This is one wall of a spear gun's release box; the opposite wall stands 25 mm away, and its bent ends pass this one's edges at x = 0 and 64 above z = 15, measured from the box's rear and the spear's axis. M4 bolts clamp both walls to a beam at (8,−22.5) and (52,−22.5), 5 mm pins cross at (24,19) with 250 N and at (9,34) with 135 N, a removable 5 mm safety pin at (8.8,17.9), and an M3 screw holds a stop post at (56.1,30.7). Outside sits a servo that stalls at 2 N m, its 40.4 x 20 mm case centred on (32.9,56) with M4 holes 49.5 x 10 mm apart, and its fitted horn reaches down to (40,43). The horn pushes the lever on the (9,34) pin, 7.5 mm from the servo's shaft; if it stalls against the safety pin, the load at (9,34) rises to 870 N and the safety pin takes 480 N. 500 a year, in salt water.

All its neighbours come in square to one plane, so the wall is a flat blank: 2 mm aluminium 5052-H32, laser cut, tumbled and anodised. The two walls share the pins, so with the gun cocked the worst hole carries 125 N, and 125 / (5 × 2) = 12.5 MPa. With the servo stalled against the safety pin it carries 435 N, and 435 / (5 × 2) = 43.5 MPa is still little for the sheet. Those two holes are reamed, because their distance sets how the levers meet.

The servo drops into a 40.9 x 20.5 mm opening and hangs on its four screws. At stall the horn is pushed back with 2000 / 7.5, about 270 N. The screws share that and the small twist it leaves about their middle, about 75 N each in shear. A notch 10 mm wide runs on down to z = 41, so the servo goes in with its horn already fitted.

Front and rear edges stop 0.3 mm inside the other wall's ends. Below z = 13 the sheet runs on to the rear, past the beam bolt.

The model, in FreeCAD:

```python
"""Servo cheek. x runs forward from the box's rear and y up from the spear's axis (the brief's z); z is the sheet's thickness, with the servo's side at z = 0."""

import math
import FreeCAD as App
import Part
from FreeCAD import Vector

SIDES = (-1, 1)  # the two sides of a centre
CLEAR = {2.5: 2.9, 3: 3.4, 4: 4.5, 5: 5.5, 6: 6.6, 8: 9}
SHEET = 2  # thickness of both walls
BARREL_D = 25
BEAM_H = 20
BEAM_Z = -BARREL_D / 2 - BEAM_H / 2
BOX_L = 64
BOX_TOP = 72
BOX_FOOT = -32
BOX_BOLT_XS = (8, 52)
SEAR_PIN = (24, 19)
TRIGGER_PIN = (9, 34)
PIVOT_D = 5
PIVOTS = (SEAR_PIN, TRIGGER_PIN)
SEAR_TURN = 15
TAIL_L, TAIL_ANGLE, TAIL_W, WALL_FOOT = 16, -112, 6, 15  # the trigger's tail rests against the opposite wall's rear end
SERVO_AT = (43, 56)
HORN_NOTCH = (40, 45, 10, 8)
SERVO_CASE = (40.4, 20)
SERVO_HOLES = (49.5, 10)
SERVO_SHIFT = -10.1
SAFETY_D = 5
SAFETY_PLAY = 0.3
POST_D = 6
POST_REACH = 34


def polar(r, angle, about=(0, 0), aside=0):
    c, s = math.cos(math.radians(angle)), math.sin(math.radians(angle))
    return (about[0] + r * c - aside * s, about[1] + r * s + aside * c)


def outline(corners):
    """A plate of the sheet's thickness through corners (x, y, radius)."""
    points = [Vector(x, y, 0) for x, y, r in corners]
    plate = Part.Face(Part.makePolygon(points + points[:1])).extrude(Vector(0, 0, SHEET))
    for x, y, r in corners:
        if r:
            middle = Vector(x, y, SHEET / 2)
            plate = plate.makeFillet(r, [e for e in plate.Edges if e.CenterOfMass.distanceToPoint(middle) < 1e-4])
    return plate


def rounded_rectangle(x, y, length, width, r):
    """A plate centred on (x, y), with rounded corners."""
    return outline([(x + i * length / 2, y + j * width / 2, r) for i, j in ((-1, -1), (1, -1), (1, 1), (-1, 1))])


POST_AT = polar(POST_REACH, SEAR_TURN, SEAR_PIN, POST_D / 2)
SAFETY_AT = polar(TAIL_L - 1, TAIL_ANGLE, TRIGGER_PIN, (TAIL_W + SAFETY_D) / 2 + SAFETY_PLAY)  # in front of the trigger's tail
SERVO_SCREWS = [(SERVO_AT[0] + SERVO_SHIFT + i * SERVO_HOLES[0] / 2, SERVO_AT[1] + j * SERVO_HOLES[1] / 2) for i in SIDES for j in SIDES]

inset, top = 0.3, BOX_TOP
x0, x1, foot, r = inset, BOX_L - inset, WALL_FOOT - SHEET, 2
cheek = outline([(-2 * SHEET, BOX_FOOT, 3), (x1, BOX_FOOT, 3), (x1, top, r), (x0, top, r), (x0, foot, 0), (-2 * SHEET, foot, 2)])

for d, places in ((PIVOT_D, PIVOTS), (SAFETY_D + 0.2, [SAFETY_AT]), (CLEAR[3], [POST_AT]),
                  (CLEAR[4], [*[(x, BEAM_Z) for x in BOX_BOLT_XS], *SERVO_SCREWS])):
    for x, y in places:
        cheek = cheek.cut(Part.makeCylinder(d / 2, SHEET, Vector(x, y, 0)))

cheek = cheek.cut(rounded_rectangle(SERVO_AT[0] + SERVO_SHIFT, SERVO_AT[1], SERVO_CASE[0] + 0.5, SERVO_CASE[1] + 0.5, 1))
cheek = cheek.cut(rounded_rectangle(*HORN_NOTCH, 2))  # lets the horn through

result = cheek
Part.show(result)
```
